Each leg of a dining cabinet, a steel tube 19 mm across with a 15 mm bore, must be fixed under an 18 mm wooden board by two M6 bolts that lie 30 mm either side of its axis, along the cabinet's length. A snagged foot puts 50 Nm on this joint in the same direction. Front and back legs, 331.5 mm apart, are joined by a steel rail, while the board between them swells by about 3 mm with the seasons; the board's front edge is 32 mm from the leg's axis and the joint must stay behind it. Tube and joint are plated together in a bath, and 1,600 are needed a year.

The tube is steel and gets welded, so the plate is S235 as well, laser cut from 5 mm sheet, tumbled and brass plated with the leg.

It is 90 mm long. Tilting about one end, it holds the far bolt at a 75 mm lever, and 50 Nm becomes about 640 N there. The end presses back with both bolts' 770 N and bends the plate with 770 x 35.5 = 27 Nm, or 131 MPa over 50 x 5 mm. Its 50 mm width stays 7 mm behind the board's front edge.

The bolt holes are slots of 12 x 7 mm, long from front to back. Each bolt can move 3 mm either way, and each plate needs about half of the board's 3 mm. The slots are wider than the sheet is thick, which the laser cuts cleanly.

An 8 mm hole in the middle opens into the tube, so the plating bath can drain.

The part in FreeCAD (millimetres):

```python
"""Leg plate."""

import FreeCAD as App
import Part
from FreeCAD import Vector

LEG_PLATE_L, LEG_PLATE_W, LEG_PLATE_T, LEG_PLATE_R, LEG_BOLT_X, LEG_SLOT = 90, 50, 5, 6, (-30, 30), (12, 7)
VENT = 8  # the plating bath drains through the leg

plate = Part.makeBox(
    LEG_PLATE_L, LEG_PLATE_W, LEG_PLATE_T, Vector(-LEG_PLATE_L / 2, -LEG_PLATE_W / 2, 0)
)
corners = [e for e in plate.Edges if abs(e.tangentAt(e.FirstParameter).z) > 0.9]
plate = plate.makeFillet(LEG_PLATE_R, corners)


def slot(x):
    length, width = LEG_SLOT
    r = width / 2
    h = (length - width) / 2
    a, b = Vector(x + r, -h, 0), Vector(x + r, h, 0)
    c, d = Vector(x - r, h, 0), Vector(x - r, -h, 0)
    wire = Part.Wire([
        Part.LineSegment(a, b).toShape(),
        Part.Arc(b, Vector(x, h + r, 0), c).toShape(),
        Part.LineSegment(c, d).toShape(),
        Part.Arc(d, Vector(x, -h - r, 0), a).toShape(),
    ])
    return Part.Face(wire).extrude(Vector(0, 0, LEG_PLATE_T))


slots = [slot(x) for x in LEG_BOLT_X]
vent = Part.makeCylinder(VENT / 2, LEG_PLATE_T)

result = plate.cut(slots).cut(vent)
Part.show(result)
```
